In a plasma table's welded trough, this cross wall parts the last fume zone from the suction plenum, which lies under a deck.

Sizes in mm, from the floor plate's top and the table's middle line:
- Side plates: inner faces 779 out at the floor, leaning out to 853 at a height of 422.
- Rail bars: undersides at 422, inner faces 815 out.
- Deck: underside at 558, borne by the wall.
- Fume duct: ends at the wall on a sheet saddle, 323 wide inside, with upright sides to 297 and a gable above. The saddle is welded from inside.
- All 4,000 m³/h of air passes here.
- Two ledges on the zone's side, tops at 422, together bring half of one slat bank's load of sheet: 1,390 kg x 9.81 / 2 / 2 = 3,409 N.
- Two bare steel pads, 50 across and 6 thick, are welded to the zone's side, 400 out at 467. The slat bank's bosses bear on them and lead cutting current into the wall; an M10 screw through each draws them tight.
- Sparks and hot dross on one side.
- 40 a year.

The wall has to close the whole section except for the duct, so its outline follows the neighbours. It widens with the leaning sides to a height of 422 mm, steps in under the rail bars, and runs up between them to the deck at 558 mm. One laser-cut piece of S235 does this. It welds to the trough and needs no tool, which suits 40 a year.

The air passage is 310 mm wide and 290 mm high, open at the floor. That leaves 6.5 mm of wall inside each upright side of the saddle, where the inner weld can lie. Air passes at 1.11 m³/s / 0.09 m² = 12 m/s. The passage stays flat-topped, below the saddle's gable.

The plate is 12 mm thick, so the two M10 contact screws find 12 mm of thread in the wall itself. No nuts are needed on the plenum side, which the deck covers. The wall is painted with the base, but the two contact pads are left bare.

The model, in build123d:

```python
"""Deck wall."""

import math
from itertools import pairwise
from build123d import *

X = Vector(1, 0, 0)
Y = Vector(0, 1, 0)
CUT = Mode.SUBTRACT


def frame(origin, z, x=None):
    """A place whose z axis points along z."""
    return Location(Plane(origin, x_dir=x or (Y if abs(z.X) > 0.9 else X), z_dir=z))


def spots(way, xs, ys, zs):
    """A grid of places on a face that looks along way."""
    xs, ys, zs = ([v] if isinstance(v, (int, float)) else v for v in (xs, ys, zs))
    return [frame((x, y, z), way) for x in xs for y in ys for z in zs]


def row(count, pitch, middle=0):
    return [middle + (k - (count - 1) / 2) * pitch for k in range(count)]


def within(frames, places):
    return [f * p for f in frames for p in places]


def raised(places, height):
    return within(places, [Pos(0, 0, height)])


def tan(degrees):
    return math.tan(math.radians(degrees))


def polar(radius, degrees):
    return radius * math.cos(math.radians(degrees)), radius * math.sin(math.radians(degrees))


BASE_L, BASE_W, RIM_Z, BOTTOM_Z, LEAN = 3860, 1750, 795, 205, 10
PLATE, SIDE_T, FLOOR_T = 12, 20, 8  # the sides are the girders under the rail bars; the floor bears only ducts and trays
OPENING_R = 30
BAR_W = 60
BAR_H = 160
SHOULDER = 2
RIM_W = 40
END_X, FLOOR_Z, BAND_Z = BASE_L / 2, BOTTOM_Z + FLOOR_T, RIM_Z - BAR_H
SEAT_Y, INNER_Y = BASE_W / 2 - SHOULDER, BASE_W / 2 - BAR_W
SIDE_TOP_Y = SEAT_Y - polar(SIDE_T, LEAN)[0]
ZONES, ZONE_PITCH = 4, 809
FRONT_X = RIM_W - PLATE - END_X  # the front plate is flush with the inside of the rim
WALL_X = [FRONT_X + PLATE / 2 + k * ZONE_PITCH for k in range(ZONES + 1)]
DECK_Z = 783
CONTACT_Y = row(2, 800)
CONTACT_Z = 45
CONTACTS = [at for k, s in ((0, 1), (ZONES, -1)) for at in spots(X * s, WALL_X[k] + s * PLATE / 2, CONTACT_Y, BAND_Z + CONTACT_Z)]
PASSAGE_W, PASSAGE_H = 310, 290


def rod(d, z0, z1, at=(Pos(),), mode=Mode.ADD):
    """A cylinder on the z axis of each place."""
    with Locations(*raised(at, (z0 + z1) / 2)):
        Cylinder(d / 2, abs(z1 - z0), mode=mode)


def prism(outline, z0, z1, plane=Plane.XY, radius=0, mode=Mode.ADD):
    """A polygon, its corners rounded, extruded between two heights over the plane."""
    if sum(a[0] * b[1] - a[1] * b[0] for a, b in pairwise([*outline, outline[0]])) < 0:
        outline = outline[::-1]
    with BuildSketch(plane.offset(z0)) as sketch:
        Polygon(*outline, align=None)
        if radius:
            fillet(sketch.vertices(), radius)
    extrude(sketch.sketch, z1 - z0, dir=plane.z_dir, mode=mode)


def oblong(w, h, x=0, y=0):
    return [(x - w / 2, y - h / 2), (x + w / 2, y - h / 2), (x + w / 2, y + h / 2), (x - w / 2, y + h / 2)]


def both_halves(half):
    """An outline and its mirror image about the second axis."""
    return [*half, *((-u, v) for u, v in reversed(half) if u)]


def drill(at, d, depth):
    rod(d, -depth, 0, at, CUT)


def seen_from(origin, places):
    """Places in the coordinates of the piece that stands at origin."""
    return within([origin.inverse()], places)


def wall_outline(top):
    """Across the trough, from the floor plate up to the height top."""
    high = BAND_Z - FLOOR_Z
    half = [(SIDE_TOP_Y - high * tan(LEAN), 0), (SIDE_TOP_Y, high)]
    return both_halves(half + [(INNER_Y, high), (INNER_Y, top - FLOOR_Z)] * (top > BAND_Z))


def make_bulkhead(top=BAND_Z):
    with BuildPart() as part:
        prism(wall_outline(top), -PLATE / 2, PLATE / 2, Plane.YZ)
        prism(oblong(PASSAGE_W, 2 * PASSAGE_H), -PLATE, PLATE, Plane.YZ, OPENING_R, CUT)
    return part.part


with BuildPart() as part:
    add(make_bulkhead(DECK_Z - PLATE))
    drill(seen_from(Pos(WALL_X[-1], 0, FLOOR_Z), CONTACTS[2:]), 10, PLATE)

result = part.part
```
